- Covers the outside of the right hip drive and carries a control box. 150 a year; the left drive, a mirror image, needs as many without the box.
- Datum: hip axis z outward, x toward the motor.
- Drive plate at z 38, with M3 threads at radius 63.5, 35° either side of the x axis, both ways.
- The lever turns, and its stops stand, within radius 57.5. A cap's rim passes at z 50.6, the thigh arm at z 51.
- Frame tube below, its top at z 26.5, centreline 81 mm from the axis.
- Motor: 60 mm wide, top at z 48, from x 86 outward.
- Six M5 frame screws at x 5, 46, 75, y ±81, on spacers 10 mm across, heads up to z 49; on the left drive a key must reach them with the cover on. Under each screw are an ear of the plate, 11.4 mm across, and a boss, 12 mm across, that stands on the tube.
- Control box: x 56 to 152, y −88 to −62; 2.9 mm screws at (65, −68) and (106, −67); a 12 mm plug passes at (90, −70.5).
- Knocks from boxes, sweat.

Both drives can share one moulding if it is symmetrical about the motor's axis, which makes 300 a year from one mould. The right cover is that moulding, drilled afterwards with two 3.2 mm screw holes and a 12.5 mm hole for the plug. PC-ABS takes the knocks.

- **Outline:** a rounded oblong of radius 87 round hip and motor, 1.8 mm thick with 2° of draft.
- **Height:** the top is at z 50, which leaves 0.6 mm under the cap's rim and 0.2 mm over the motor. The skirt ends at z 27.2, just above the frame tube, and drops as two gussets beside the motor.
- **Opening:** 117 mm across, so that the lever and its stops have room inside it.
- **Scallops:** six, about 13 mm wide at the plate, 11.4 mm at the skirt's edge and open to the side, make room for the frame screws' heads, and for the ears and the bosses' round fronts, which reach into the skirt. On the left drive they also let a key in; here the control box stands over the screw at (75, −81), so the cover comes off first.
- **Fixing:** four sunk seats at z 42 keep the M3 heads below the passing arm.

The part in build123d (millimetres):

```python
"""Right pod cover."""

import functools
import math
from build123d import *

LEFT, RIGHT = -1, 1
SIDES = (LEFT, RIGHT)
LOOP_R = 81
POD_SCREW_XS = (5, 46, 75)
TAPPING_CLEAR = 3.2
CASE_H = 35
MOTOR_W = 60
PLATE_T = 3
PLATE_TOP = CASE_H + PLATE_T
COVER_R, COVER_L, COVER_Z, COVER_WALL, COVER_EDGE_R, COVER_HOLE = 87, 63, (27.2, 50), 1.8, 4, 117
COVER_SCREW_R, COVER_SCREW_ANGLES, COVER_SEAT, NOTCH_D = 63.5, (35, 145, 215, 325), 4, 12.4
BOX_SCREWS, BOX_CABLE, BOX_CABLE_HOLE = [(65, -68), (106, -67)], (90, -70.5), 12.5  # the hole passes the leads' plug
CLEAR = {3: 3.4, 4: 4.5, 5: 5.5}
DRAFT = 2
SHUT_OFF = 3.5
CUT = Mode.SUBTRACT


def sin(a):
    return math.sin(math.radians(a))


def cos(a):
    return math.cos(math.radians(a))


def tan(a):
    return math.tan(math.radians(a))


def polar(r, a):
    return r * cos(a), r * sin(a)


def mirrored(points):
    return [(x, y * side) for x, y in points for side in SIDES]


def rounds(d, z0, z1, at=((0, 0),), mode=Mode.ADD, on=Plane.XY):
    """Cylinders from z0 to z1 at each of the places on a plane."""
    with Locations(*[on.location * Pos(x, y, (z0 + z1) / 2) for x, y in at]):
        Cylinder(d / 2, abs(z1 - z0), mode=mode)


def drafted(d, z0, z1, at=((0, 0),), mode=Mode.ADD, draft=DRAFT):
    """Pins or bosses that measure d at z0 and narrow toward z1; a negative draft widens them."""
    radii = d / 2, d / 2 - abs(z1 - z0) * tan(draft)
    with Locations(*[(x, y, (z0 + z1) / 2) for x, y in at]):
        Cone(*radii[:: 1 if z1 > z0 else -1], abs(z1 - z0), mode=mode)


def block(xs, ys, zs, mode=Mode.ADD):
    """A box between two values on each axis."""
    with Locations((sum(xs) / 2, sum(ys) / 2, sum(zs) / 2)):
        Box(*(abs(b - a) for a, b in (xs, ys, zs)), mode=mode)


def outline(points, radius=0, on=Plane.XY, inset=0, kind=Kind.ARC):
    """A polygon with rounded corners, as a sketch; a third value in a point is that corner's own radius."""
    flat = [p[:2] for p in points]
    area = sum(a[0] * b[1] - b[0] * a[1] for a, b in zip(flat, flat[1:] + flat[:1]))
    with BuildSketch(on) as sketch:
        Polygon(*(flat if area > 0 else flat[::-1]), align=None)
        for p in points:
            if r := p[2] if len(p) > 2 else radius:
                fillet(sketch.vertices().sort_by_distance((*p[:2], 0))[0], r)
        if inset:
            offset(amount=-inset, kind=kind)
    return sketch.sketch


POD_SCREWS = mirrored([(x, LOOP_R) for x in POD_SCREW_XS])
COVER_SCREWS = [polar(COVER_SCREW_R, a) for a in COVER_SCREW_ANGLES]


def cover_body(inset):
    with BuildPart() as body:
        with BuildSketch(Plane.XY.offset(-1 - inset)):
            with Locations((COVER_L / 2, 0)):
                SlotCenterToCenter(COVER_L, 2 * (COVER_R - inset + (COVER_Z[0] + 1 + inset) * tan(DRAFT)))
        extrude(amount=COVER_Z[1] + 1, taper=DRAFT)
        fillet(body.faces().sort_by(Axis.Z)[-1].edges(), COVER_EDGE_R - inset)
    return body.part


def scallops(wall, low):
    """The way down to each pod screw, open to the side; with a wall, what lies round it."""
    high = COVER_Z[1] + 1
    with BuildPart() as part:
        for x, y in POD_SCREWS:
            for z in (low, high):
                with BuildSketch(Plane.XY.offset(z)):
                    SlotCenterPoint((x, 1.1 * y), (x, y), NOTCH_D + 2 * (wall + (z - CASE_H) * tan(SHUT_OFF)))
            loft()
    return part.part


def cover_underside():
    """The skirt ends over the tube, and drops as two gussets beside the motor."""
    half, low, far = MOTOR_W / 2 + 0.5, COVER_Z[0], 2 * COVER_R
    flare = COVER_Z[1] * tan(SHUT_OFF)
    edge = [(far, -40), (far, low), (68, low), (half + 8, 0), (half + flare, 0), (half, COVER_Z[1] - COVER_WALL)]
    with BuildPart() as under:
        extrude(outline([*edge, *[(-y, z) for y, z in edge[::-1]]], on=Plane.YZ.offset(COVER_L)), far)
        block((-far, COVER_L), (-far, far), (-40, low))
    return under.part


@functools.cache
def cover_skin():
    with BuildPart() as skin:
        add(cover_body(0))
        add(scallops(0, COVER_Z[0] - 1), mode=CUT)
        drafted(6.4, PLATE_TOP + COVER_SEAT, COVER_Z[1], COVER_SCREWS, CUT, -DRAFT)
    return skin.part


@functools.cache
def make_left_pod_cover():
    with BuildPart() as room:
        add(cover_body(COVER_WALL))
        add(scallops(COVER_WALL, PLATE_TOP + 0.5), mode=CUT)
        drafted(9, PLATE_TOP, COVER_Z[1], COVER_SCREWS, CUT, -DRAFT)
        roots = room.edges().filter_by_position(Axis.Z, COVER_Z[1] - 2 * COVER_WALL, COVER_Z[1]).filter_by(GeomType.CIRCLE)
        fillet([e for e in roots if NOTCH_D / 4 < e.radius < NOTCH_D], COVER_WALL / 2)  # of the scallops and bosses
    with BuildPart() as cover:
        add(cover_skin())
        add([room.part, cover_underside()], mode=CUT)
        rounds(COVER_HOLE, 0, COVER_Z[1], mode=CUT)
        rounds(CLEAR[3], PLATE_TOP, COVER_Z[1], COVER_SCREWS, CUT)
    return cover.part


with BuildPart() as cover:
    add(make_left_pod_cover())
    rounds(TAPPING_CLEAR, PLATE_TOP, COVER_Z[1], BOX_SCREWS, CUT)
    rounds(BOX_CABLE_HOLE, PLATE_TOP, COVER_Z[1], [BOX_CABLE], CUT)

result = cover.part
```
